- Carries two accessory couplings on a drone's hub, one on top and one at the nose, and clamps the hub's plastic cover.
- Datum: hub's middle, x to the tail, z up, mm.
- Cover: flat at z = 33.5; M5 at (±72, ±72) and (±36, ±36), M3 at (±83, ±52).
- Top coupling, axis (0, 0): a 17.7 mm stem, M3 at (±6, ±13).
- Nose coupling: axis level at z = 0, seat at x = -123; the same stem, M3 at z ±6, y ±13.
- Two M3 at y ±41.5, square to the hub's front slope, with their seats at x = -114.8, z = 19.4; on the outside of a 2 mm plate that is x = -116. This outside falls by 36° from x = -96.
- Keep clear: a hood at x -109 to -59, |y| up to 39; a button guard at x 76 to 93, |y| up to 26; antenna sockets at (0, -79) and (±22, -82); battery latches at (0, ±90).
- Light accessories and handling only; the heavy payload hangs elsewhere. Rain. 40 a year.

Two coupling seats at right angles, and a flat cover between them, call for one bent sheet: both seats then keep their places without a joint. I use 2 mm 5052-H32, which bends round a 2 mm inside radius without cracking. Laser and brake need no tool at 40 a year.

The deck lies on the cover at z = 33.5. At x = -96 it bends down by 36° along the slope, then by another 54° into the upright seat at x = -123, which ends at z = -18.5 and is 100 mm wide.

In plan four wings reach the M5 screws at (±72, ±72). Between them the edge draws in to y = ±44, past antennas and battery latches, and at the tail to x = 72, round the button guard. One window, cut through deck and slope, lets the hood stand up.

Holes are 5.5 mm for M5 and 3.4 mm for M3, so the plate can settle on a sintered cover.

The part in OpenSCAD (millimetres):

```openscad
// Top plate.

$fn = 96;
eps = 0.01;

DECK_Z = 33.5;
END_X = 96;
PLATE_T = 2;
PLATE_R = 2;
APRON_X = -123;
APRON_Y = 50;
APRON_ANGLE = 36;
APRON_END_Z = -18.5;
APRON_SCREW = [-116, 41.5];
POST = [72, 72];
INNER_POST = [36, 36];
SMALL_POST = [83, 52];
COUPLING_STEM = 18;
COUPLING_SCREW = [6, 13];
CLEAR_3 = 3.4;
CLEAR_5 = 5.5;

top = DECK_Z + PLATE_T;
APRON_Z = top - (-END_X - APRON_X) * tan(APRON_ANGLE);

// Four holes [x, y, d], symmetric about both axes
function four(p, d) = [for (s = [[1, 1], [-1, 1], [-1, -1], [1, -1]]) [s.x * p.x, s.y * p.y, d]];

// An outline that is symmetric about its first axis, from its upper half.
function both(half) = concat(half, [for (i = [len(half) - 1 : -1 : 0]) [half[i].x, -half[i].y]]);

// Distance down the sloping apron of a point at x
function along_slope(x) = (x + END_X) / cos(APRON_ANGLE);

PLATE_WING = [[95, 68], [92, 82], [62, 93], [38, 76], [12, 44], [-12, 44], [-38, 76], [-62, 93], [-92, 82], [-92, 60]];
TOP_PLATE = concat([[72, 34], [88, 46]], PLATE_WING, [[-100, 57], [-118, APRON_Y]]);
TOP_WINDOW = [[-57, 23], [-79, 42], [-100, 42], [-114, 35], [-116, 24], [-111, 10]];
COUPLING_HOLES = concat([[0, 0, COUPLING_STEM]], four(COUPLING_SCREW, CLEAR_3));
TOP_HOLES = concat(four(POST, CLEAR_5), four(INNER_POST, CLEAR_5), four(SMALL_POST, CLEAR_3), COUPLING_HOLES);

module slab(points, start, end) {
    translate([0, 0, start])
        linear_extrude(end - start)
            polygon(points);
}

// A hole through the sheet, upwards from its lower face
module hole(d) {
    translate([0, 0, -eps])
        cylinder(d = d, h = PLATE_T + 2 * eps);
}

// The frame of the sloping apron, on its outside at the upper bend
module on_slope() {
    translate([-END_X, 0, top])
        rotate([0, -APRON_ANGLE, 0])
            children();
}

// Everything inside the bends, run on past both ends of the sheet
module bend_core() {
    offset(delta = -PLATE_R - PLATE_T)
        polygon([
            [END_X + 10, top],
            [-END_X, top],
            [APRON_X, APRON_Z],
            [APRON_X, APRON_END_Z - 10],
            [END_X + 10, APRON_END_Z - 10]
        ]);
}

// The section of the bent sheet
module bent_strip() {
    difference() {
        offset(r = PLATE_R + PLATE_T) bend_core();
        offset(r = PLATE_R) bend_core();
    }
}

difference() {
    intersection() {
        rotate([90, 0, 0])
            linear_extrude(200, center = true)
                bent_strip();
        slab(both(concat(TOP_PLATE, [[APRON_X - 1, APRON_Y]])), APRON_END_Z, top + 1);
    }

    // The window is cut square to the sheet, in the deck and in the sloping apron
    slab(both([for (i = [0 : 2]) TOP_WINDOW[i]]), DECK_Z - 6, top + 1);
    on_slope()
        slab(both(concat(
            [[0, TOP_WINDOW[2].y]],
            [for (i = [2 : 5]) [along_slope(TOP_WINDOW[i].x), TOP_WINDOW[i].y]]
        )), -PLATE_T - 1, 1);

    for (h = TOP_HOLES)
        translate([h.x, h.y, DECK_Z])
            hole(h[2]);

    for (h = COUPLING_HOLES)
        translate([APRON_X, h.y, h.x])
            rotate([0, 90, 0])
                hole(h[2]);

    on_slope()
        for (sy = [1, -1])
            translate([along_slope(APRON_SCREW.x), sy * APRON_SCREW.y, -PLATE_T])
                hole(CLEAR_3);
}
```
